The spring side of a single-acting air gripper breathes through a port in the body's side. A sponge filter lies at the bottom of that port, and something must hold it there.

- Port, measured from the body's face: M5 x 0.8, threaded 6 mm deep, hole bottom at 7.3 mm.
- Filter: 4 mm in diameter and 2 mm thick, lying on the bottom. It must be held without being crushed.
- Breathing: 0.57 cm³ passes in as little as 0.02 s. Back pressure should stay under 0.05 bar.
- Nothing may stand out of the face, and a fitter must be able to change the filter with a screwdriver.
- Factory air, some moisture, -10 to 60 °C.

3,000 a year.

The filter's top is 5.3 mm below the face. A headless plug 5 mm long, run down to the filter, therefore ends 0.3 mm under the face and needs no counterbore.

The soft filter gives the plug nothing to tighten against. Fitted dry, it could work loose and rise out of the face, or creep in, where 0.7 mm of thread is left, and crush the filter. It is therefore fitted with a drop of low-strength thread lock on the turns nearest the slot, away from the filter, renewed at each change of filter; a screwdriver still turns it out.

It is threaded M5 over its whole length, with 0.4 mm chamfers at both ends so that it starts easily. A 1.2 mm hole runs through the middle. At 0.57 cm³ in 0.02 s the air moves at 28,500 / 1.13 = 25 m/s, which costs about 0.01 bar, so a larger hole would gain little.

The screwdriver slot is 0.8 mm wide and 0.8 mm deep, straight across the end.

Free-cutting brass C360 lets thread and hole be made on the bar in one chucking, with only the slot to mill afterwards. Nickel plating keeps it from tarnishing in damp air.

The model, in CadQuery:

```python
"""Vent plug. Keeps the filter in the port through which the spring's room breathes.

Origin in the middle of the slotted end, 0.3 mm under the body's face; Z points out of the port.
Run down to the filter with a drop of low-strength thread lock on the turns nearest the slot.
"""

import cadquery as cq

PORT_THREAD = 5  # M5 x 0.8 pneumatic port
PITCH = 0.8
PLUG_SINK_D = 5.8
PLUG_SLOT = 0.8
VENT_LENGTH = 5
VENT_HOLE = 1.2

result = (
    cq.Workplane("XY")
    .circle(PORT_THREAD / 2)
    .extrude(-VENT_LENGTH)
    .faces("|Z")
    .edges()
    .chamfer(PITCH / 2)
    .faces(">Z")
    .workplane(origin=(0, 0, 0))
    .hole(VENT_HOLE)
    .faces(">Z")
    .workplane(origin=(0, 0, 0))
    .rect(PLUG_SLOT, PLUG_SINK_D)
    .cutBlind(-PLUG_SLOT)
)
```
